This case holds the drive for a robot vacuum's brush roller, at 60,000 a year. The origin is the roller's axis at the housing's end wall, z outward. The wall has a 13.3 mm hole on the axis and screw holes at (18, -18.5) and (22, 17.5). A bush, 9 x 4.5 mm with an 11 x 1.5 mm flange, outer face at z = 2.5, carries the shaft. Its 32-tooth pulley is 22.3 mm across, starts at z = 2.65 and has a gate mark at 7 mm radius. A GT2 belt, 110 mm long, links it to a 16-tooth pulley, bored 2.15 on a 2 mm pin; the 36-tooth, module 0.6 gear on that pulley is also 22.3 mm across. The motor's face is at z = 0, with a 10 mm boss, M2.5 holes 16 apart and a 12-tooth pinion. A lid closes at z = 15.3 and carries the outer ends of shaft and pin. The screws of housing and lid are 2.2 mm tapping screws. Shaft torque peaks at 0.2 N·m.

There is no tensioner, so this part sets the belt's tension. Its exact centre distance is 30.6 mm; I put the pin at 30.7 to take up the running play. At peak the belt pulls 0.2 / 0.0102 = 20 N. Glass-filled PBT holds that distance under load, and one mould sets shaft, pin and motor from the same floor. The gear pair adds 14.4 mm, which puts the motor at 45.1.

The outline is two 13.8 mm radius ends and their tangents, with walls of about 1.5 mm at the rim and 1.9 at the floor. The floor is 2.5 mm thick. A 13 mm boss behind it enters the housing's hole and centres the drive. Six crush ribs in its bore grip the bush, and the flange lies sunk in the floor. Between the ribs the bore is 9.1 mm, 0.1 over the bush, and the ribs bite by 0.16 mm each. A bore of 8.94 mm, 0.06 under the bush, would stretch the whole boss and leave the ribs no room to crush.

An 18 mm relief, 0.6 mm deep, keeps the pulley's gate mark off the floor. Two ears take the housing's screws, and two posts inside take the lid's.

CAD program (build123d, mm):

```python
"""Belt case."""

import math
from build123d import *

DRAFT = 0.6
GATE_POCKET = 0.6
SMALL_COVE = 1
SMALL_PILOT = 1.75
SMALL_CLEAR = 2.4
MODULE = 0.6
PINION_TEETH = 12
PULLEY_GATE = 7
CASE_PLATE = 2.5
CASE_DEPTH = 15.3
BUSH_FLANGE = 1.5
BUSH_LENGTH = 4.5
BUSH_D = 9
BEARING_BOSS = 13
RIB_D, CRUSH = 1.2, 0.16                                    # crush ribs in the seats of the flanged bushes
RIB_ROOM = 0.1                                              # the bore's width over the bush, so that the ribs can crush
PIN_PRESS = 0.02
MOTOR_HOLES = 16
IDLER_TEETH = 36
BELT_CENTRES = 30.7
BELT_CASE_RADIUS = 13.8
ROLLER_MOTOR_AT = BELT_CENTRES + MODULE * (PINION_TEETH + IDLER_TEETH) / 2
BELT_EARS, BELT_LID_SCREWS = [(18, -18.5), (22, 17.5)], [(15.2, 0), (ROLLER_MOTOR_AT + 9.5, 0)]


def sin(a):
    return math.sin(math.radians(a))


def cos(a):
    return math.cos(math.radians(a))


def discs(d, *points):
    with BuildSketch() as s:
        with Locations(*(points or [(0, 0)])):
            Circle(d / 2)
    return s.sketch


def link(a, ra, b, rb):
    """Two circles and the tangents between them."""
    heading = math.degrees(math.atan2(b[1] - a[1], b[0] - a[0]))
    spread = math.degrees(math.acos((ra - rb) / math.dist(a, b)))
    on = lambda c, r, turn: (c[0] + r * cos(heading + turn), c[1] + r * sin(heading + turn))
    with BuildSketch() as s:
        with BuildLine():
            ThreePointArc(on(a, ra, spread), on(a, ra, 180), on(a, ra, -spread))
            Line(on(a, ra, -spread), on(b, rb, -spread))
            ThreePointArc(on(b, rb, -spread), on(b, rb, 0), on(b, rb, spread))
            Line(on(b, rb, spread), on(a, ra, spread))
        make_face()
    return s.sketch


def sketch(*added, less=(), within=None):
    """Outlines joined, trimmed to another, and with holes."""
    with BuildSketch() as s:
        add(added)
        if within:
            add(within, mode=Mode.INTERSECT)
        if less:
            add(less, mode=Mode.SUBTRACT)
    return s.sketch


def spread(outline, places):
    return sketch(*[outline.moved(place) for place in places])


def around(outline, angles, centre=(0, 0)):
    """Copies of an outline drawn on the +y axis, turned clockwise by each angle."""
    return spread(outline, [Location(centre, -a) for a in angles])


def prisms(outline, a, b, taper=DRAFT, plane=Plane.XY):
    """The outline at level a, drawn to level b; it narrows by the taper on the way."""
    start, way = plane.offset(a), plane.z_dir * math.copysign(1, b - a)
    solids = [Solid.extrude(start * face, way * abs(b - a)) for face in outline.faces()]
    sides = lambda s: [f for f in s.faces() if abs(f.normal_at().dot(way)) < 0.5]
    return [s.draft(sides(s), Plane(start.origin, z_dir=way), taper) for s in solids] if taper else solids


def stand(outline, a, b, taper=DRAFT, plane=Plane.XY):
    """Boss, rib or wall from its root at a to its tip at b."""
    add(prisms(outline, a, b, taper, plane))


def sink(outline, a, b, taper=DRAFT, plane=Plane.XY):
    """Pocket from its mouth at a to its floor at b."""
    add(prisms(outline, a, b, taper, plane), mode=Mode.SUBTRACT)


def plate(outline, a, b, plane=Plane.XY):
    stand(outline, a, b, 0, plane)


def pierce(outline, a, b, plane=Plane.XY):
    sink(outline, a, b, 0, plane)


def pilot(d, points, a, b):
    """Cored holes for tapping screws, of that diameter half way down."""
    sink(discs(d + abs(b - a) * sin(DRAFT), *points), a, b)


def corners_of(part, inside=True):
    """The sharp edges of a part: its inside corners, or its outside ones."""
    first, found = {}, ShapeList()
    for face in part.faces():
        for edge in face.edges():
            normal = face.normal_at(edge @ 0.5)
            if edge in first and normal.cross(edge % 0.5).dot(first[edge]) * (1 if inside else -1) > 0.4:
                found.append(edge)
            first[edge] = normal
    return found


def at_level(edges, *levels):
    """Those of the edges that lie flat at one of the heights."""
    return edges.filter_by(lambda e: any(all(abs((e @ t).Z - z) < 0.001 for t in (0, 0.4, 1)) for z in levels))


def axle_seat(at):
    """Boss and seat with six crush ribs for the bush; its flange lies sunk in the floor, under the axle's collar."""
    ledge = CASE_PLATE - BUSH_FLANGE
    stand(discs(BEARING_BOSS, at), 0, ledge - BUSH_LENGTH)
    ribs = around(discs(RIB_D, (0, (BUSH_D + RIB_D) / 2 - CRUSH)), range(0, 360, 60), at)
    pierce(sketch(discs(BUSH_D + RIB_ROOM, at), less=ribs), ledge - BUSH_LENGTH, ledge)
    pierce(discs(BUSH_D + 2.3, at), ledge, CASE_PLATE)


def belt_case_outline(inset=0):
    return link((0, 0), BELT_CASE_RADIUS - inset, (ROLLER_MOTOR_AT, 0), BELT_CASE_RADIUS - inset)


idler, motor = (BELT_CENTRES, 0), ROLLER_MOTOR_AT
with BuildPart() as p:
    stand(belt_case_outline(), 0, CASE_DEPTH)
    sink(sketch(belt_case_outline(1.7), less=[discs(4.8, BELT_LID_SCREWS[0]), link(BELT_LID_SCREWS[1], 2.5, (motor + 20, 0), 2.5)]), CASE_DEPTH, CASE_PLATE, 0.9)
    fillet(at_level(corners_of(p.part), CASE_PLATE), SMALL_COVE)
    plate(sketch(*[link(at, 2.8, (at[0], 0), 2.8) for at in BELT_EARS]), 0, CASE_PLATE)
    plate(discs(6, idler), CASE_PLATE, 2.75)
    pierce(discs(2 * PULLEY_GATE + 4), CASE_PLATE, CASE_PLATE - GATE_POCKET)     # the pulley's gate runs clear of the floor
    axle_seat((0, 0))
    pierce(discs(2 - PIN_PRESS, idler), CASE_DEPTH, 0.9)
    pierce(sketch(discs(10.2, (motor, 0)), discs(2.8, (motor, MOTOR_HOLES / 2), (motor, -MOTOR_HOLES / 2)), discs(SMALL_CLEAR, *BELT_EARS)), 0, CASE_PLATE)   # face of a 395 motor
    pilot(SMALL_PILOT, BELT_LID_SCREWS, CASE_DEPTH, CASE_DEPTH - 8.5)

result = p.part
```
